Please design the body that turns two ejector cartridges into one vacuum source on a gripper's roof. Datum: middle of the exhaust end's lower edge, x along the body, z up.

- Cartridges enter from x = 0 on axes y = ±10.25, z = 19. Their O-rings need bores of 19, 18 and 16 mm at x = 9.5, 71.5 and 115.5, and 14 mm at x = 140. Each has a 4 mm peg, 7 mm long, 13.5 above its axis.
- Drawn air comes through a 26 mm roof opening at x = 84. It enters each bore at x = 124, and under rubber flaps at x = 98, 88, 54 and 44.
- Lid at z = 38: supply at x = 155 through a spigot 18.8 across and 5 long; gauge port at x = 124.
- Six M5 screws in 7.94 mm sleeves: x = 11, 71, 155, y = ±25.5. Roof dowels, 4 mm: x = 22 and 150.
- Exhaust block: two M4 screws, y = 0, z = 5 and 33.

Supply up to 6 bar, 0 to 40 °C, low mass. 200 a year.

Low mass points to plastic: a solid block of this size weighs 0.46 kg in polyamide and 1.1 kg in aluminium. I mill it from PA6 that has already taken up its moisture, 170 x 63 x 38 mm.

The long bores step down from the exhaust end, so each O-ring travels freely until it reaches its own seat and never rubs over a suction hole. Cones of 15°, or 30° at the mouth, lead the rings in. Only 1.5 mm stands between the two 19 mm bores, but both hold the third stage's drawn air, at nearly the same pressure. At the supply the bores are 14 mm and the wall is 6.5.

A pocket 7 mm deep in the underside joins all suction holes to the roof opening, with a seal groove round it. It stops at x = 130, short of the supply, which keeps 12 mm of polyamide beneath the bores there.

Polyamide changes length as it dries. The sleeves therefore stand in slots of 9.1 x 8.1 mm, and the dowels in a hole at x = 150 and a slot at x = 22. A hollow in the top and waists in the sides save mass.

The part in CadQuery (millimetres):

```python
"""Ejector housing."""

import math
import cadquery as cq

POINT = 1 / math.tan(math.radians(59))  # height of a drill's point for each mm of radius
THICK_GLAND_DEEP = 2
HOUSING_L = 170
HOUSING_W = 63
HOUSING_H = 38
HOUSING_CORNER = 6
WAISTS, WAIST_DEEP, WAIST_RAMP, WAIST_R = [(16, 64), (78, 151)], 3, 6, 10  # the sides are set back between the screws
INLET_X, GAUGE_X = 155, 124
LID_SCREWS = [(x, y) for y in (-25.5, 25.5) for x in (11, 71, INLET_X)]
SLEEVE_WAY_W, SLEEVE_WAY_L = 8.1, 9.1  # slots, so that the polyamide may swell along its length
AXIS_Z, BORES_Y = HOUSING_H / 2, (-10.25, 10.25)  # two cartridges side by side
FIRST_D, SECOND_D, THIRD_D = 16, 18, 19  # stepped, so that no O-ring rubs over a suction hole on its way in
LANDS_X = (112, 68, 6)  # where a cartridge's three flanges begin; their O-rings sit 3.5 further in
SEAT_D, SEAT_X, SEAT_REAMED, SEAT_END = 14, 133, 146, 159  # the nozzle's seat and its supply
REAM_STOCK, REAM_SHORT = 0.5, 0.6
BORE_STEPS = [(THIRD_D, LANDS_X[1]), (SECOND_D, LANDS_X[0]), (FIRST_D, SEAT_X), (SEAT_D, SEAT_REAMED)]
MOUTH_LEAD, MOUTH_ANGLE, RAMP_RISE, RAMP_ANGLE = 0.4, 30, 0.25, 15  # every O-ring enters its bore over a cone that begins wider than it
SUPPLY_D, GAUGE_D, DOWN_TO = 13, 8, AXIS_Z - 4  # upright holes that open into both bores
INLET_SEAT_D, GAUGE_SEAT_D = 19, 14  # for the O-rings under the lid
SPIGOT_H = 5
PLENUM_X, PLENUM_L, PLENUM_W, POCKET_DEEP, POCKET_R = 84, 92, 28, 7, 5.5  # the suction chamber
HOLLOW_X = 64
HOLLOW_L = 96
HOLLOW_W = 36
LOOP_OUT, LOOP_GROOVE_W = 3.5, 3.175  # the seal round the chamber
DOWELS_X = (150, 22)
DOWEL_HOLE_D, DOWEL_TRAVEL, DOWEL_HOLE_DEEP = 4.1, 2, 6  # a hole and a slot, so that the polyamide may swell
BLOCK_SCREWS_Z = (AXIS_Z - 14, AXIS_Z + 14)
INSERT_D = 5
INSERT_HOLE_L = 10
PEG_Z = 13.5
PEG_HOLE_D = 4.2
PEG_HOLE_L = 8
SUCTION_D, SUCTION_X = 7, [GAUGE_X, *(x - back for x in LANDS_X[:2] for back in (14, 24))]


def slope(degrees):
    return math.tan(math.radians(degrees))


def circles(plane, centres, diameter, length):
    return cq.Workplane(plane).pushPoints(centres).circle(diameter / 2).extrude(length)


def pocket(x, length, width, deep, z=0, grown=0):
    return (
        cq.Workplane("XY", origin=(x, 0, z))
        .rect(length + 2 * grown, width + 2 * grown)
        .extrude(deep)
        .edges("|Z")
        .fillet(POCKET_R + grown)
    )


def hole_and_slot(centres, diameter, deep):
    """For two dowels in a row along x."""
    return (
        circles("XY", centres[:1], diameter, deep)
        .pushPoints(centres[1:])
        .slot2D(DOWEL_TRAVEL + diameter, diameter)
        .extrude(deep)
    )


def housing_block():
    waist_y = HOUSING_W / 2 - WAIST_DEEP
    block = (
        cq.Workplane("XY")
        .box(HOUSING_L, HOUSING_W, HOUSING_H, centered=(False, True, False))
        .edges("|Z")
        .chamfer(HOUSING_CORNER)
    )
    for start, end in WAISTS:
        for side in (-1, 1):
            waist = (
                cq.Workplane("XY")
                .polyline([(start, side * HOUSING_W / 2), (start + WAIST_RAMP, side * waist_y),
                           (end - WAIST_RAMP, side * waist_y), (end, side * HOUSING_W / 2)])
                .close()
                .extrude(HOUSING_H)
            )
            block = block.cut(waist)
    return (
        block.edges("|Z")
        .filter(lambda e: math.isclose(abs(e.Center().y), waist_y, abs_tol=1e-4))
        .fillet(WAIST_R)
    )


def ramp_start(reamed, end, following):
    """Where the lead-in to the following bore begins, behind a bore that is reamed to that end."""
    return end + REAM_SHORT + ((reamed - REAM_STOCK - following) / 2 - RAMP_RISE) * POINT


def housing_bore():
    """Half the section of a cartridge's bore, from its mouth to the supply."""
    points = [(0, 0), (0, THIRD_D / 2 + MOUTH_LEAD), (MOUTH_LEAD / slope(MOUTH_ANGLE), THIRD_D / 2)]
    for (reamed, end), (following, _) in zip(BORE_STEPS, BORE_STEPS[1:]):
        drilled_r, ramp = (reamed - REAM_STOCK) / 2, ramp_start(reamed, end, following)
        points += [(end, reamed / 2), (end, drilled_r), (end + REAM_SHORT, drilled_r)]
        if drilled_r > following / 2 + RAMP_RISE:
            points.append((ramp, following / 2 + RAMP_RISE))
        points.append((ramp + RAMP_RISE / slope(RAMP_ANGLE), following / 2))
    feed_r = (SEAT_D - REAM_STOCK) / 2
    return points + [(SEAT_REAMED, SEAT_D / 2), (SEAT_REAMED, feed_r), (SEAT_END, feed_r), (SEAT_END, 0)]


top, bore = cq.Workplane("XY", origin=(0, 0, HOUSING_H)), housing_bore()
groove = pocket(PLENUM_X, PLENUM_L, PLENUM_W, THICK_GLAND_DEEP, grown=LOOP_OUT + LOOP_GROOVE_W / 2).cut(
    pocket(PLENUM_X, PLENUM_L, PLENUM_W, THICK_GLAND_DEEP, grown=LOOP_OUT - LOOP_GROOVE_W / 2)
)
sleeve_ways = cq.Workplane("XY").pushPoints(LID_SCREWS).slot2D(SLEEVE_WAY_L, SLEEVE_WAY_W).extrude(HOUSING_H)

housing = housing_block().cut(sleeve_ways)
for y in BORES_Y:
    housing = housing.cut(
        cq.Workplane("XY", origin=(0, y, AXIS_Z)).polyline(bore).close().revolve(360, (0, 0, 0), (1, 0, 0))
    )
housing = (
    housing
    .cut(circles("YZ", [(0, z) for z in BLOCK_SCREWS_Z], INSERT_D, INSERT_HOLE_L))
    .cut(circles("YZ", [(y, AXIS_Z + PEG_Z) for y in BORES_Y], PEG_HOLE_D, PEG_HOLE_L))
    # Underside: suction chamber, dowel holes, the seal's groove, and the holes to the three stages
    .cut(pocket(PLENUM_X, PLENUM_L, PLENUM_W, POCKET_DEEP))
    .cut(hole_and_slot([(x, 0) for x in DOWELS_X], DOWEL_HOLE_D, DOWEL_HOLE_DEEP))
    .cut(groove)
    .cut(circles("XY", [(x, y) for y in BORES_Y for x in SUCTION_X], SUCTION_D, AXIS_Z))
    # Top: supply and gauge holes, each with a seat for its O-ring
    .cut(pocket(HOLLOW_X, HOLLOW_L, HOLLOW_W, POCKET_DEEP, z=HOUSING_H - POCKET_DEEP))
)
for x, hole, seat, deep in ((INLET_X, SUPPLY_D, INLET_SEAT_D, SPIGOT_H + THICK_GLAND_DEEP), (GAUGE_X, GAUGE_D, GAUGE_SEAT_D, THICK_GLAND_DEEP)):
    housing = housing.copyWorkplane(top).pushPoints([(x, 0)]).cboreHole(hole, seat, deep, HOUSING_H - DOWN_TO)

result = housing
```
